Two parallel rods slide through a fixed block in 10 mm ball bushings, each behind a rubber wiper whose lip is 9 mm across when free, and carry a tool on a plate at their front end; at full reach the tool face is 246.5 mm ahead of the front bushing's centre, with the rear bushing 136 mm behind that centre. Each rod ends in two aluminium plates whose inner faces are 399 mm apart, in seats 10.02 mm across and 5 mm deep, with a 3.8 mm floor that has a 6.4 mm hole and an 11 x 6.2 mm counterbore outside and shouldn't be pressed beyond 200 MPa. One rod's share is 105 N across it at the tool face, and under 15 N the tool may sag 1.5 mm; 600 rods are needed a year, for indoor use.

Balls run directly on the rod, so it is 100Cr6, induction-hardened and ground to 10 h6. Bending is 105 x 246.5 / 98 = 264 MPa. Sag under 15 N is 15 x 246.5² x 382.5 / (3 x 210,000 x 491) = 1.1 mm.

The length is 399 + 2 x 5 = 409 mm, so each end bottoms in its seat. An M6 x 20 cap screw through the floor holds it. The thread is 18 mm deep, but the first 7 mm are bored free at 6.4 mm. With the 3.8 mm floor, nearly 11 mm of screw can stretch and keep its preload, and 9 mm stay in the thread.

At 7 Nm the screw pulls about 6.5 kN. The end face has 37 mm², which makes 175 MPa on the aluminium.

Both ends taper by 0.3 mm a side over 1 mm, to enter the bushings' balls without harm. The tip is still 9.4 mm across, 0.4 mm more than a wiper's free lip, and its edge would catch there. So the leading end goes in behind a greased cone, plugged into its 6.4 mm mouth, that is 9.4 mm across at the rod and 8 mm at its nose. A finer tip won't do: at 8.8 mm the end face would have 28.6 mm² and press with 227 MPa. Thread and taper are cut before hardening.

The model, in CadQuery:

```python
"""Guide rod."""

import cadquery as cq

PITCH = {3: 0.5, 4: 0.7, 5: 0.8, 6: 1.0}
FINE_LEAD_IN = 0.3
STROKE = 200
RESERVE, BUFFER_H = 10, 4.5  # the reserve lies between each switch and its buffer
BLOCK_L = 170
ROD_D = 10
SPAN = BLOCK_L + STROKE + 2 * (RESERVE + BUFFER_H)  # between the plates
ROD_SEAT_DEPTH = 5
ROD_LEAD_L = 1
ROD_SCREW_HOLE_D = 6.4
ROD_RELIEF_DEPTH = 7
ROD_THREAD_DEPTH = 18
ROD_L = SPAN + 2 * ROD_SEAT_DEPTH


def tapped_hole(body, face, d, depth):
    """A blind thread in the middle of the face, over its deeper core hole."""
    body = body.faces(face).workplane().hole(d, depth)
    return body.faces(face).workplane().hole(d - PITCH[d], depth + 1.5 * PITCH[d])


r, tip = ROD_D / 2, ROD_D / 2 - FINE_LEAD_IN
rod = (
    cq.Workplane("XZ")
    .polyline([(0, 0), (tip, 0), (r, ROD_LEAD_L), (r, ROD_L - ROD_LEAD_L), (tip, ROD_L), (0, ROD_L)])
    .close()
    .revolve(360, (0, 0), (0, 1))
)
for end in (">Z", "<Z"):
    rod = rod.faces(end).workplane().hole(ROD_SCREW_HOLE_D, ROD_RELIEF_DEPTH)
    rod = tapped_hole(rod, end, 6, ROD_THREAD_DEPTH)

result = rod
```
